- Foot of a telescopic mast: it closes the lowest tube and holds the fixed lifting spindle upright.
- Datum: the tube's lower end, on its axis. The tube's bore is 124 mm. Three M4 screws come in radially, 6 mm up, at 60°, 180° and 300°.
- The spindle is hollow, with an 11 mm bore open downwards. Its 40 mm flange stands 12 mm up. It has three M4 threads, 6 mm deep, on a 31 mm circle at 0°, 120° and 240°, open downwards.
- Down force 600 N, peak 1,200 N.
- The mast breathes 1 litre a second through this part and must drain.
- A floor lies 3 mm below the tube. Its 8 mm openings are on an 82 mm circle at 90°, 210° and 330°, and splashes come up through them.
- 40 a year.

Everything here is round about one axis, so I turn it from 6061 and drill it.

The disc is 123.9 mm across, 0.1 mm under the tube's bore, and 12 mm high. Its underside is recessed 7 mm deep over 96 mm. This leaves a 5 mm floor, through which M4 × 10 screws reach 5 mm into the spindle's flange, and their heads stay clear of the rover's floor.

The rim that remains is 14 mm wide. The radial M4 holes need 11.1 mm with their drill points, so they don't break through. At the peak each of these screws carries 400 N in shear, about 46 MPa.

Three 8 mm vents sit on the 82 mm circle at 30°, 150° and 270°, midway between the floor's openings, so that splashes hit metal. A 14 mm hole is bored in the centre, so that the spindle's 11 mm bore breathes and drains too.

The model, in build123d:

```python
"""Lift base."""

from math import cos, radians, sin
from build123d import *

Z = Vector(0, 0, 1)
PITCH = {3: 0.5, 4: 0.7, 5: 0.8, 6: 1, 8: 1.25, 10: 1.5, 12: 1.75}
CLEAR = {3: 3.4, 4: 4.5, 5: 5.5, 6: 6.6, 8: 9}
LEAD_IN = 0.5
OUTER_D = 130
TUBE_WALL = 3
RADIAL_ANGLES = (60, 180, 300)  # degrees from x
BASE_T = 12
VENT_D, VENT_PCD, VENT_ANGLE = 8, 82, 30  # the mast breathes and drains through these holes
SPINDLE_PCD = 31


def polar(r, angle, z=0):
    return Vector(r * cos(radians(angle)), r * sin(radians(angle)), z)


def circle_of(pcd, count, start=0, z=0):
    return [polar(pcd / 2, start + k * 360 / count, z) for k in range(count)]


def along(origin, way, x_dir=None):
    return Plane(Vector(origin), x_dir=x_dir, z_dir=way).location


def rod(d, start, way, length, mode=Mode.ADD):
    with Locations(along(start, way)):
        Cylinder(d / 2, length, align=(Align.CENTER, Align.CENTER, Align.MIN), mode=mode)


def bore(d, start, way, depth):
    rod(d, start, way, depth, Mode.SUBTRACT)


def tap(d, start, way, depth):
    """A blind thread, drilled three pitches deeper."""
    bore(d, start, way, depth)
    bore(d - PITCH[d], start, way, depth + 3 * PITCH[d])


def outline(corners):
    """A sketch through corners (x, y) or (x, y, radius)."""
    with BuildSketch(mode=Mode.PRIVATE) as sketch:
        with BuildLine():
            Polyline(*[c[:2] for c in corners], close=True)
        make_face()
        for x, y, r in (c for c in corners if len(c) == 3):
            fillet(sketch.vertices().sort_by_distance((x, y, 0))[0], r)
    return sketch.sketch


def turned(profile, edge=0, mode=Mode.ADD):
    """Revolves corners (diameter, z) about z; square outside corners get a chamfer of size edge."""
    points = [Vector(d / 2, z) for d, z in profile]
    sense = sum(a.cross(b).Z for a, b in zip(points, points[1:] + points[:1]))
    corners = []
    for a, b, c in zip(points[-1:] + points, points, points[1:] + points[:1]):
        into, out = b - a, c - b
        if edge and b.X and into.cross(out).Z * sense > 0 and abs(into.dot(out)) < 1e-6 and min(into.length, out.length) > 2.2 * edge:
            corners += [b - into.normalized() * edge, b + out.normalized() * edge]
        else:
            corners.append(b)
    revolve(Plane.XZ * outline([(p.X, p.Y) for p in corners]), Axis.Z, mode=mode)


def radial_threads(outer, z):
    for angle in RADIAL_ANGLES:
        tap(4, polar(outer / 2, angle, z), -polar(1, angle), 9)


def vents(thickness):
    for p in circle_of(VENT_PCD, 3, VENT_ANGLE):
        bore(VENT_D, p, Z, thickness)


d = OUTER_D - 2 * TUBE_WALL - 0.1
with BuildPart() as base:
    turned([(0, 7), (96, 7), (96, 0), (d, 0), (d, BASE_T), (0, BASE_T)], LEAD_IN)
    bore(14, (0, 0, 0), Z, BASE_T)
    for p in circle_of(SPINDLE_PCD, 3):
        bore(CLEAR[4], p, Z, BASE_T)
    vents(BASE_T)
    radial_threads(d, BASE_T / 2)

result = base.part
```
